- Carries a spinning-disc spray head below a drone's arm.
- Datum: centre of the flat mounting face above, which has M4 threads at x = ±8. z is down.
- Spray motor: 45 mm across, top face at z = 108, held by an M3 screw from each side (±y) at z = 113.
- A ten-sided motor housing, 58.2 mm across its flats and 60.4 mm across its corners, meets the hanger at z = 122.
- Motor driver: a box 30 mm wide, its back at x = 21, from z = 14 to 68, with screws at z = 26 and 54. Three thin leads run from it to the motor.
- The hung parts weigh less than 0.5 kg; the disc turns at up to 15,000 rpm.
- Constant spray mist and rinsing.
- Yearly need: 4,800.

A hollow neck shields the leads from their hole at z = 90 down to the motor, and puts the motor at its height in one moulding. Between the driver and that hole they run outside. PA6-GF30 is stiff enough for a spinning load and doesn't corrode.

The neck is 34 mm across at the top and flares to about 51 mm round the motor, with 2.5 mm walls. The roof is 4.5 mm thick, where the two M4 screws clamp it. They go in from below, through the open end, before the motor does. A 59 mm flange at the bottom meets the housing's rim.

Four ribs stiffen the neck, and four beads run down the skirt. A separate rib carries the driver. Its face leans by the 1° of draft, so the driver sits square on it without machining.

All side holes are drilled afterwards: two for the motor's screws, two for the driver's and one of 9 mm for the leads. The mould then opens straight along the axis, without slides.

A bare drilled edge can chafe the leads as the motor shakes them, so the lead hole is lined with an EPDM rubber grommet, for a 9 mm hole in a 2.5 mm wall. Its bore is 6 mm, and it goes in before the leads do.

The part in CadQuery (millimetres):

```python
"""Atomizer hanger. Origin: the centre of the mounting face, as in the brief, but z is up here, so depths are negative."""

import math
import cadquery as cq

BOTH = (1, -1)
DRAFT = 1
LEAN = math.tan(math.radians(DRAFT))
HANGER_ROOF = 4.5
HANGER_SCREW_X = 8
HANGER = [(17, 0), (18.3, -66), (24.7, -78), (25.4, -119.5)]
SPRAY_WALL = 2.5
BARREL_R = 29.5
BARREL_TOP = -122
SKIRT_SCREW_Z = -113
DRIVER_X, DRIVER_Z, DRIVER_SCREW_Z, LEAD_HOLE_Z = (21, 50), (-68, -14), (-26, -54), -90


def turned(profile):
    """A body of revolution about z, from its (radius, z) corners."""
    return cq.Workplane("XZ").polyline(profile).close().revolve(360, (0, 0, 0), (0, 1, 0))


def drafted(origin, length, width, height, draft=DRAFT):
    """A rectangle that narrows as it rises."""
    less = height * math.tan(math.radians(draft))
    return (
        cq.Workplane("XY", origin=origin)
        .rect(length, width)
        .workplane(offset=height)
        .rect(length - 2 * less, width - 2 * less)
        .loft(ruled=True)
    )


def hanger_moulding():
    inside = [(HANGER[3][0] - SPRAY_WALL + 0.05, BARREL_TOP)] + [
        (r - SPRAY_WALL, z - (1 if z else HANGER_ROOF)) for r, z in HANGER[2::-1]
    ]
    hanger = turned([(0, 0), *HANGER, (BARREL_R - 0.1, HANGER[3][1]), (BARREL_R, BARREL_TOP), (0, BARREL_TOP)])

    foot = DRIVER_Z[0] - 6  # the rib that the driver sits on
    hanger = hanger.union(drafted((DRIVER_X[0] - 5 + 6 * LEAN, 0, foot), 10, 8, DRIVER_Z[1] - foot))

    # ribs along the neck
    rib = drafted((HANGER[0][0] + 1, 0, HANGER[2][1]), 8, 3, -HANGER[2][1] - 6, 0.6)
    # and beads down the skirt
    bead_length = HANGER[2][1] - BARREL_TOP - 2
    bead = cq.Workplane(
        obj=cq.Solid.makeCone(
            2.6, 2.6 - bead_length * LEAN, bead_length, cq.Vector(HANGER[2][0] - 0.5, 0, BARREL_TOP + 1)
        )
    )
    for angle in (45, 135, 225, 315):
        hanger = hanger.union(rib.rotate((0, 0, 0), (0, 0, 1), angle))
        hanger = hanger.union(bead.rotate((0, 0, 0), (0, 0, 1), angle))

    hanger = hanger.cut(turned([(0, BARREL_TOP), *inside, (0, -HANGER_ROOF)]))
    for k in BOTH:
        screw = cq.Solid.makeCone(
            2.25,
            2.25 + HANGER_ROOF * LEAN,
            HANGER_ROOF,
            cq.Vector(k * HANGER_SCREW_X, 0, 0),
            cq.Vector(0, 0, -1),
        )
        hanger = hanger.cut(cq.Workplane(obj=screw))
    return hanger


lean_sin, lean_cos = math.sin(math.radians(DRAFT)), math.cos(math.radians(DRAFT))
DRIVER_SEAT = cq.Plane(
    origin=(DRIVER_X[0], 0, DRIVER_Z[0]),
    xDir=(-lean_sin, 0, lean_cos),  # up the seat
    normal=(lean_cos, 0, lean_sin),
)

skirt_screws = cq.Workplane("XZ", origin=(0, 0, SKIRT_SCREW_Z)).circle(3.4 / 2).extrude(BARREL_R, both=True)
driver_screws = (
    cq.Workplane(DRIVER_SEAT)
    .pushPoints([(z - DRIVER_Z[0], 0) for z in DRIVER_SCREW_Z])
    .circle(2.5 / 2)
    .extrude(-8)
)
lead_hole = cq.Workplane("YZ", origin=(0, 0, LEAD_HOLE_Z)).circle(9 / 2).extrude(BARREL_R)  # a rubber grommet lines it

result = hanger_moulding().cut(skirt_screws).cut(driver_screws).cut(lead_hole)
```
